Inside each driven wheel something must hold the motor's stator on the fixed axle. Please design that piece.

z runs outboard from the stator's middle. The axle's seat is 20 mm, from a shoulder at −6 to a circlip at 11, with a 5 mm key toward +x. A 23 mm collar fills −18 to −6, and the motor leads leave it at −12; the phase leads must reach the outboard side. The stator stack has a 66 mm bore, lies from −11 to 11 and has a 3 mm keyway toward +x. Its coil ends begin at radius 37.

Two sensor boards lie at z −18, on M3 screws at radius 29.5, at ±35° and ±160°. One board's lead starts at the collar and passes a slot in the board at radius 30 to 34, toward +x. A ring of radius 26 turns from −20.5 inward.

Peak torque is 15 N m. Four per robot, 800 a year.

The piece is a wheel within the wheel: a hub on the axle, spokes, and a rim under the stack. All its seats share one axis, so I turn it from 6061, then mill the windows and broach the keyway.

The rim is 65.94 across, which leaves 0.03 mm all round for adhesive. Peak torque shears the bond by only 15,000 / (33 × 2π × 33 × 22) = 0.1 MPa. The small key in the rim is there to clock the stack to the sensors. A flange of radius 36.5 stops the stack at −11 and stays inside the coils.

Four windows between 8 mm spokes pass the phase leads outboard. The inboard side is hollow to radius 26, clear of the collar and its leads.

The flange's back carries the boards on M3 threads 8 deep. A channel 8 wide and 3 deep takes the sensor lead under its board, out of reach of the turning ring.

The part in FreeCAD (millimetres):

```python
"""Stator carrier."""

import math
import FreeCAD as App
import Part
from FreeCAD import Vector

PITCH = {2.5: 0.45, 3: 0.5, 4: 0.7, 5: 0.8, 6: 1, 8: 1, 10: 1, 12: 1}  # coarse up to M6, fine from M8
LEAD_IN = 0.5
GLUE = 0.06
KEY_PLAY = 0.04
STACK_HALF = 11
STACK_BORE_R = 33
CARRIER_BACK, CARRIER_FLANGE_R, CARRIER_RIM_R, CARRIER_HUB_R, CARRIER_SEAT, SPOKE_W = -18, 36.5, 26, 15, -6, 8
HALL_SCREW_R = 29.5
HALL_SCREW_ANGLE = 35
READER_SCREW_ANGLE = 160
HALL_SLOT_W = 8
CHANNEL_DEPTH = 3
AXLE_SEAT_D = 20
CARRIER_KEY = (5, 12, 3)
STACK_KEY = (3, 12, 1.8)  # clocks a tooth of the stack to the middle Hall sensor; the key's play is 0.5 electrical degree either way, and the play of the board's screws adds up to 3
X, Z = Vector(1, 0, 0), Vector(0, 0, 1)


def polar(r, angle):
    return r * math.cos(math.radians(angle)), r * math.sin(math.radians(angle))


def turn(profile):
    """Revolves corners (r, z) about z."""
    points = [Vector(r, 0, z) for r, z in profile]
    return Part.Face(Part.makePolygon(points + points[:1])).revolve(Vector(), Z, 360)


def tap(m, depth, points, z):
    """A blind thread, drilled three pitches deeper."""
    holes = []
    for x, y in points:
        holes.append(Part.makeCylinder(m / 2, depth, Vector(x, y, z)))
        holes.append(Part.makeCylinder((m - PITCH[m]) / 2, depth + 3 * PITCH[m], Vector(x, y, z)))
    return holes


def keyseat(key, shaft_d, z):
    """A round-ended keyway in the +x side of a shaft."""
    width, length, depth = key
    x, r, h = shaft_d / 2 - depth, width / 2, (length - width) / 2
    a, b = Vector(x, -r, z - h), Vector(x, r, z - h)
    c, d = Vector(x, r, z + h), Vector(x, -r, z + h)
    slot = Part.Wire([
        Part.Arc(a, Vector(x, 0, z - length / 2), b).toShape(),
        Part.LineSegment(b, c).toShape(),
        Part.Arc(c, Vector(x, 0, z + length / 2), d).toShape(),
        Part.LineSegment(d, a).toShape(),
    ])
    return Part.Face(slot).extrude(X * (shaft_d - x))


def windows(inner, outer, count, rib, corner, start, end):
    """Rounded sectors between ribs."""
    height = end - start
    base = Vector(0, 0, start)
    ring = Part.makeCylinder(outer, height, base).cut(Part.makeCylinder(inner, height, base))
    spoke = Part.makeBox(outer + 2, rib, height, Vector(0, -rib / 2, start))
    sectors = ring.cut([spoke.rotated(Vector(), Z, i * 360 / count) for i in range(count)])
    uprights = [e for e in sectors.Edges
                if len(e.Vertexes) == 2 and abs(e.Vertexes[0].Z - e.Vertexes[1].Z) > height / 2]
    return sectors.makeFillet(corner, uprights)


HALL_HOLES = [polar(HALL_SCREW_R, side * HALL_SCREW_ANGLE) for side in (-1, 1)]
READER_HOLES = [polar(HALL_SCREW_R, side * READER_SCREW_ANGLE) for side in (-1, 1)]
CARRIER_PROFILE = [(CARRIER_RIM_R, CARRIER_BACK), (CARRIER_FLANGE_R, CARRIER_BACK), (CARRIER_FLANGE_R, -STACK_HALF), (STACK_BORE_R - GLUE / 2, -STACK_HALF), (STACK_BORE_R - GLUE / 2, STACK_HALF - 1), (STACK_BORE_R - 0.5, STACK_HALF),
                   (AXLE_SEAT_D / 2, STACK_HALF), (AXLE_SEAT_D / 2, CARRIER_SEAT + LEAD_IN), (AXLE_SEAT_D / 2 + LEAD_IN, CARRIER_SEAT), (CARRIER_RIM_R, CARRIER_SEAT)]


def keyway(key, shaft_d):
    """The width of the keyway in a hub, and how far it reaches from the axis."""
    return key[0] + KEY_PLAY, shaft_d / 2 - key[2] + key[0] + 0.3


def cut_keyway(part, key, shaft_d, start, end):
    width, top = keyway(key, shaft_d)
    return part.cut(Part.makeBox(top, width, end - start, Vector(0, -width / 2, start)))


def make_stator_carrier():
    part = turn(CARRIER_PROFILE)
    part = part.cut(windows(CARRIER_HUB_R, CARRIER_RIM_R - 0.5, 4, SPOKE_W, 4.5, CARRIER_SEAT, STACK_HALF))
    part = cut_keyway(part, CARRIER_KEY, AXLE_SEAT_D, CARRIER_SEAT, STACK_HALF)
    part = part.cut(keyseat(STACK_KEY, 2 * STACK_BORE_R, 0))
    for hole in tap(3, 8, HALL_HOLES + READER_HOLES, CARRIER_BACK):
        part = part.cut(hole)
    part = part.cut(Part.makeBox(CARRIER_FLANGE_R + 1, HALL_SLOT_W, CHANNEL_DEPTH, Vector(0, -HALL_SLOT_W / 2, CARRIER_BACK)))  # for the Hall board's lead
    return part.removeSplitter()


result = make_stator_carrier()
Part.show(result)
```
